The wafer stage of a vacuum crystal-growth machine hangs from a carriage, which a hand-turned screw raises and lowers by 25 mm. This part joins the carriage to the screw.

- Screw: stainless steel, Tr12x2, upright. It turns but does not rise, and makes 12.5 turns per stroke, a few times a run.
- Carriage: stainless plate 18 mm thick with a plain 18 mm hole through it. Its underside is flat for at least 19 mm around the hole's centre.
- Load: air pressure and weight pull the carriage down. Allow 450 N.
- The part must not turn or shift in the carriage, and the load must not depend on friction in the hole.
- Room: at the bottom of the stroke, the fixed flange is 25 mm below the carriage's underside.
- In air; baked at 150 °C with the machine.
- Ten a year.

Bronze, because the screw is stainless steel and a stainless nut would gall on it. At ten a year it is turned from bar and tapped Tr12x2.

Off its stops, the carriage always pushes down and the screw holds it up. So the nut goes in from below, and a flange 24 mm across and 5 mm thick carries the carriage. Its ring outside the hole has 198 mm², and 450 N / 198 mm² = 2.3 MPa. The body is 18.03 mm across, a 0.03 mm press fit that stops the nut from turning. A lead-in at its upper end starts it straight.

The thread runs through flange and body, 23 mm or 11.5 turns. With flanks 1 mm deep at 11 mm diameter, that gives π × 11 × 1 × 11.5 = 397 mm², so the pressure is 1.1 MPa. That is little for a screw turned by hand.

At the bottom of the stroke the flange stays 20 mm above the fixed flange.

CAD program (CadQuery, mm):

```python
"""Lift nut."""

from math import copysign
import cadquery as cq

PRESS = 0.03
CARRIAGE_T = 18


def press_seat(d, lead, end, tight=PRESS):
    """Feature: a diameter that is pressed into a hole of d, with a 14 degree lead-in."""
    r = (d + tight) / 2
    return (
        cq.Workplane("XZ")
        .polyline([(0, lead), (r - 0.25, lead), (r, lead + copysign(1, end - lead)), (r, end), (0, end)])
        .close()
        .revolve(360, (0, 0), (0, 1))
    )


SCREW_D = 12
LIFT_NUT_D = 18


def make_lift_nut():
    flange = cq.Workplane("XY", origin=(0, 0, -5)).circle(24 / 2).extrude(5)  # carries the carriage: 450 N of air pressure and weight
    bore = cq.Workplane("XY", origin=(0, 0, -5)).circle(SCREW_D / 2).extrude(CARRIAGE_T + 5)
    return press_seat(LIFT_NUT_D, CARRIAGE_T, 0).union(flange).cut(bore)


result = make_lift_nut()
```
